- Makes the suction that holds a window cleaning robot on the glass: at least 3 kPa at 20,000 rpm with about 2 l/s. It should also draw cooling air through its motor.
- Datum: underside of the housing's roof, with the motor above; distances go down toward the inlet.
- Motor shaft: 3.17 mm, 2.7 mm across its flat, which runs from the free end up to 1.45 mm; a clip groove has its upper edge at 11.5 mm. The motor's own retaining ring reaches down to 0.6 mm.
- Cooling air enters through four slots in the roof, about 12 mm off the axis.
- Two screws hold the motor, 12.5 mm off the axis on opposite sides; their heads, 5.6 mm wide, reach down to 2.4 mm.
- A flat shroud ring, 72 mm outside, eye 37.4 mm, closes the blades from below; its upper face is at 10.9 mm.
- Nearest scroll wall: 38.5 mm off the axis.
- Turns clockwise seen from the motor. Must run quietly. 40,000 a year.

Pressure sets the diameter. 72 mm at 20,000 rpm gives 75 m/s at the rim, and half of density times speed squared is 3.4 kPa. It clears the scroll by 2.5 mm.

Spinning at that speed stresses the plate to roughly 1,370 x 75² = 7.7 MPa. Glass-filled nylon carries this with little creep, and it welds to a shroud of the same stuff. Blades, plate and hub come from one injection mould without slides.

Nine backward-curved blades, 1.4 mm thick, start outside the eye. They are 6.5 mm high, 0.5 mm of which enters the shroud for welding. On the back nine low vanes, from 17 to 29 mm radius, lie outside the roof's slots and pull air through the motor.

The 7.5 mm hub is pressed on the shaft with 0.03 mm, keyed by the flat, and a clip secures it. A rim 1.5 mm wide and 0.8 mm high on the back is there to be nipped for balance, to G6.3.

The part in CadQuery (millimetres):

```python
"""Impeller. Welded to its shroud and pressed on the motor, it is spun and balanced to G6.3 by nipping the rim on its back.

z points up to the motor; the underside of the housing's roof is at z = 29.5.
"""

import math
import cadquery as cq

LOW_DRAFT = 0.6
RIB_T = 1.2
IMPELLER_HUB = 7.5
BLADE_SWEEP = (0, 22, 36)
IMPELLER_D, EYE_D, BLADES, BLADE_T, SHROUD_Z, SHROUD_T, BLADE_TOP, BLADE_LAP = 72, 37.4, 9, 1.4, 17, 1.6, 24.6, 0.5
FAN_ROOF = 29.5
FAN_SHAFT = 3.17
BACK_VANES, BACK_VANE_H, BALANCE_RIM = (17, 29), 2, (1.5, 0.8)  # vanes that draw the motor's cooling air; stock for balancing
HUB_Z = SHROUD_Z + 1
HUB_TOP = FAN_ROOF - 0.65
FAN_FLAT = 2.7


def level(z):
    return cq.Workplane("XY", origin=(0, 0, z))


def lean(height, angle=LOW_DRAFT):
    """How far a wall of that height leans."""
    return abs(height) * math.tan(math.radians(angle))


def blade():
    """A backward-curved blade; the fan turns clockwise seen from the motor."""
    inner, outer = EYE_D / 2 + 2, IMPELLER_D / 2 - 1.7
    path = [
        cq.Vector(r * math.cos(math.radians(angle)), r * math.sin(math.radians(angle)), 0)
        for r, angle in zip((inner, (inner + outer) / 2, outer), BLADE_SWEEP)
    ]
    arc = cq.Edge.makeThreePointArc(*path)
    center = arc.arcCenter()
    convex = [p + (p - center).normalized() * (BLADE_T / 2) for p in path]
    concave = [p - (p - center).normalized() * (BLADE_T / 2) for p in path]
    nose = path[0] - arc.tangentAt(0) * (BLADE_T / 2)
    tail = path[2] + arc.tangentAt(1) * (BLADE_T / 2)
    return (
        level(BLADE_TOP)
        .moveTo(convex[0].x, convex[0].y)
        .threePointArc(convex[1], convex[2])
        .threePointArc(tail, concave[2])
        .threePointArc(concave[1], concave[0])
        .threePointArc(nose, convex[0])
        .close()
        .extrude(SHROUD_Z + SHROUD_T - BLADE_LAP - BLADE_TOP, taper=LOW_DRAFT)
    )


back, (root, tip) = BLADE_TOP + SHROUD_T, BACK_VANES
rim_r, hub_r, bore_r = IMPELLER_D / 2, IMPELLER_HUB / 2, (FAN_SHAFT - 0.03) / 2

# disc, balancing rim and bored hub, with a lead-in for the shaft
impeller = (
    cq.Workplane("XZ")
    .polyline([
        (bore_r, HUB_Z),
        (hub_r, HUB_Z),
        (hub_r + lean(BLADE_TOP - HUB_Z), BLADE_TOP),
        (rim_r, BLADE_TOP),
        (rim_r, back + BALANCE_RIM[1]),
        (rim_r - BALANCE_RIM[0], back + BALANCE_RIM[1]),
        (rim_r - BALANCE_RIM[0], back),
        (hub_r, back),
        (hub_r, HUB_TOP),
        (bore_r + 0.3, HUB_TOP),
        (bore_r, HUB_TOP - 0.3),
    ])
    .close()
    .revolve(360, (0, 0, 0), (0, 1, 0))
)

vanes = (
    level(back)
    .polarArray((root + tip) / 2, 0, 360, BLADES)
    .slot2D(tip - root, RIB_T)
    .extrude(BACK_VANE_H, taper=LOW_DRAFT)
)
impeller = impeller.union(vanes)

first_blade = blade()
for i in range(BLADES):
    impeller = impeller.union(first_blade.rotate((0, 0, 0), (0, 0, 1), i * 360 / BLADES))

# what the flat takes off the fan's shaft
x0, x1 = FAN_FLAT - FAN_SHAFT / 2, FAN_SHAFT * 0.6
shaft_flat = (
    level(HUB_Z)
    .moveTo((x0 + x1) / 2, 0)
    .rect(x1 - x0, FAN_SHAFT)
    .extrude(HUB_TOP - 1 - HUB_Z)
)
impeller = impeller.union(shaft_flat)

result = impeller
```
